We need the fitting that joins a drone's landing leg to its frame, 240 a year. Datum: the frame's vertical side face, its bottom edge, and the leg's mid-plane.

The frame is 30 high, with M4 threads 23 fore and aft of the mid-plane, at 8 and 22 up. The leg is a 22 mm carbon tube that runs down and outward at 24° from vertical. Its upper end is centred 15.2 out and 13.8 up. A collar is bonded round it, with its upper face 35 down the tube, and two M4 screws come up through the collar parallel to the tube, 22 fore and aft of its axis. The leg must come off for transport repairs.

The skid lies 134 out and 253 below the datum. In a 3 g landing it pushes up with 174 N at a point 166 ahead of the mid-plane. Batteries begin 32 above the datum. Wet, 0 to 45 °C.

The landing load bends the joint outward with 174 × 134 = 23 N m and twists it with 174 × 166 = 29 N m. I print it in PA12 powder, since the slanted bore, plate and web come out in one piece.

A 10 mm plate, 58 × 25, lies on the frame. Pivoting on its upper edge, the lower two screws take about 550 N each. That is 19 MPa under their heads, and the twist adds about 300 N across each screw.

The barrel is 32 mm across, with a 22.3 bore that takes 35 mm of tube, so the tube's side carries the bending, while the collar's screws hold it in and stop it turning. The wall is 4.85 mm. A web 29 mm wide joins barrel and plate.

At the barrel's foot a 54 × 11 flange has two 5 mm holes, 9 deep, for melted-in M4 inserts: the leg can come off often without wearing threads in plastic. The top is cut flat at 30.5, below the batteries.

CAD program (FreeCAD, mm):

```python
"""Leg socket, drawn where it sits on the drone: X outward, Y forward, Z up. The brief's datum lies at x = 56, y = 0, z = 269."""

import FreeCAD as App
import Part
from FreeCAD import Vector

UP = Vector(0, 0, 1)
RIGHT = Vector(1, 0, 0)
CLEAR = {2: 2.4, 2.2: 2.6, 2.9: 3.4, 3: 3.4, 4: 4.5, 5: 5.3}
FRAME_Z = (269, 299)
FRAME_HALF = 56
LEG_SCREWS = [(y, z) for y in (-23, 23) for z in (277, 291)]
SKID_X = 190
SKID_Z = 16
STRUT_D = 22
LEG_SPLAY = 24
STRUT_SPAN = (12, 292)
COLLAR_SPAN = (246, 257)
SOCKET_TOP = 305
SOCKET_D = 32
SOCKET_PLATE_T = 10
COLLAR_SCREW_Y = 22


def oval_prism(place, size, depths):
    """A slot-shaped prism along the z of a place."""
    r = size[1] / 2
    x = size[0] / 2 - r
    z = depths[0]
    edges = [
        Part.LineSegment(Vector(-x, -r, z), Vector(x, -r, z)).toShape(),
        Part.Arc(Vector(x, -r, z), Vector(x + r, 0, z), Vector(x, r, z)).toShape(),
        Part.LineSegment(Vector(x, r, z), Vector(-x, r, z)).toShape(),
        Part.Arc(Vector(-x, r, z), Vector(-x - r, 0, z), Vector(-x, -r, z)).toShape(),
    ]
    prism = Part.Face(Part.Wire(edges)).extrude(Vector(0, 0, depths[1] - depths[0]))
    return prism.transformed(place.toMatrix())


def point_of(place, x, y, z):
    return place.multVec(Vector(x, y, z))


LEG = App.Placement(Vector(SKID_X, 0, SKID_Z), App.Rotation(Vector(0, 1, 0), -LEG_SPLAY))


def make_leg_socket():
    foot, axis = COLLAR_SPAN[1], LEG.Rotation.multVec(UP)

    barrel = Part.makeCylinder(SOCKET_D / 2, SOCKET_TOP - foot, point_of(LEG, 0, 0, foot), axis)

    half = SOCKET_D / 2 - 1.5
    low, high = point_of(LEG, 0, 0, foot + 8), point_of(LEG, 0, 0, SOCKET_TOP)
    corners = [
        Vector(FRAME_HALF, -half, FRAME_Z[0] + 2),
        Vector(low.x, -half, low.z),
        Vector(high.x, -half, high.z),
        Vector(FRAME_HALF, -half, FRAME_Z[1] - 2),
    ]
    web = Part.Face(Part.makePolygon(corners + corners[:1])).extrude(Vector(0, 2 * half, 0))

    turned = LEG * App.Placement(Vector(0, 0, 0), App.Rotation(UP, 90))
    ears = oval_prism(turned, (2 * COLLAR_SCREW_Y + 10, 11), (foot, foot + 9))

    plate = Part.makeBox(SOCKET_PLATE_T, 58, FRAME_Z[1] - FRAME_Z[0] - 5, Vector(FRAME_HALF, -29, FRAME_Z[0] + 2.5))
    plate = plate.makeFillet(4, [e for e in plate.Edges if abs(e.Length - SOCKET_PLATE_T) < 1e-6])

    socket = barrel.multiFuse([web, ears, plate]).removeSplitter()
    socket = socket.common(Part.makeBox(150 - FRAME_HALF, 80, FRAME_Z[1] + 0.5 - 200, Vector(FRAME_HALF, -40, 200)))

    holes = [Part.makeCylinder((STRUT_D + 0.3) / 2, STRUT_SPAN[1] - foot + 0.5, point_of(LEG, 0, 0, foot), axis)]
    for y in (-COLLAR_SCREW_Y, COLLAR_SCREW_Y):
        holes.append(Part.makeCylinder(5 / 2, 9, point_of(LEG, 0, y, foot), axis))
    for y, z in LEG_SCREWS:
        holes.append(Part.makeCylinder(CLEAR[4] / 2, SOCKET_PLATE_T, Vector(FRAME_HALF, y, z), RIGHT))
    for hole in holes:
        socket = socket.cut(hole)
    return socket.removeSplitter()


result = make_leg_socket()
Part.show(result)
```
